- Job: bring one sensed line voltage, up to 690 V at under 2 mA, from a cabinet lead onto a circuit board.
- Datum: the board's top face, midway between two plated holes. The holes are 1.4 mm in diameter and 5.08 mm apart, in a board 1.6 mm thick.
- Above: a 6.35 x 0.8 mm quick-connect receptacle to IEC 61210, pushed on straight down. Its detent sits 4.5 mm from the tip.
- Beside: a resistor 2.8 mm high, whose near side is 2.1 mm from the tab's mid-plane. The receptacle must stay above it.
- Below: no more than 2.5 mm may stick out under the board.
- Load: 80 N, pushing or pulling, by hand.
- It must stand upright unaided until it has been wave soldered.
- Indoor cabinet air, up to 50 °C.
- 18,000 a year.

The receptacle fixes the blade at 6.35 x 0.8 mm, so the whole tab can be stamped from 0.8 mm brass strip and tinned for soldering. At 18,000 a year a die pays.

A foot 8.6 mm wide and 3 mm high sits on the board. Its shoulders stop the receptacle 0.2 mm above the resistor, and its underside takes the push. The blade rises 8 mm from there. A 1.7 mm hole, 4.5 mm from the tip, catches the detent. The tip's corners are cut back 1 mm, and both faces are bevelled 10 degrees over the last millimetre to guide the receptacle on.

Two legs, 1.2 x 0.8 mm, measure 1.44 mm across their corners. In 1.4 mm holes those corners bite and hold the tab upright. A pull of 80 N gives 80 / (2 x 1.2 x 0.8) = 42 MPa in the legs, below the yield of even soft brass. They end 1.4 mm under the board.

The model, in CadQuery:

```python
"""Input tab."""

from math import radians, tan
import cadquery as cq

THICK = 1.6
LEAD_OUT = 1.4
TOP = LEAD_OUT + THICK
GRID = 2.54
TAB_W, TAB_T, TAB_L, TAB_LEAD_IN, TAB_BEVEL = 6.35, 0.8, 8, 1, 10
TAB_FOOT_W, TAB_FOOT_H, TAB_R = 8.6, 3, 0.4
TAB_LEG_W = 1.2
TAB_TIP = TAB_FOOT_H + TAB_L
TAB_HOLE, TAB_HOLE_Z = 1.7, TAB_TIP - 4.5


def tab_outline():
    blade, foot = TAB_W / 2, TAB_FOOT_W / 2
    inner, outer = GRID - TAB_LEG_W / 2, GRID + TAB_LEG_W / 2
    half = [(inner, 0), (inner, -TOP), (outer, -TOP), (outer, 0), (foot, 0), (foot, TAB_FOOT_H),
            (blade, TAB_FOOT_H), (blade, TAB_TIP - TAB_LEAD_IN), (blade - TAB_LEAD_IN, TAB_TIP)]
    return half + [(-x, z) for x, z in half[::-1]]


def is_rounded(edge):
    """Corners of the leg ends, the foot's sides and the blade's tip."""
    c = edge.Center()
    return c.z < -TOP / 2 or c.z > TAB_FOOT_H + TAB_R or abs(c.x) > TAB_FOOT_W / 2 - TAB_R


blank = (
    cq.Workplane("XZ")
    .polyline(tab_outline()).close()
    .extrude(TAB_T / 2, both=True)
    .edges("|Y").filter(is_rounded).fillet(TAB_R)
)
hole = cq.Workplane("XZ").center(0, TAB_HOLE_Z).circle(TAB_HOLE / 2).extrude(TAB_T, both=True)

face, bevel = TAB_T / 2, TAB_LEAD_IN * tan(radians(TAB_BEVEL))
lead_in = (
    cq.Workplane("YZ")
    .polyline([(face, TAB_TIP - TAB_LEAD_IN), (face, TAB_TIP), (face - bevel, TAB_TIP)]).close()
    .extrude(TAB_W / 2, both=True)
)

result = blank.cut(hole).cut(lead_in).cut(lead_in.mirror("XZ"))
```
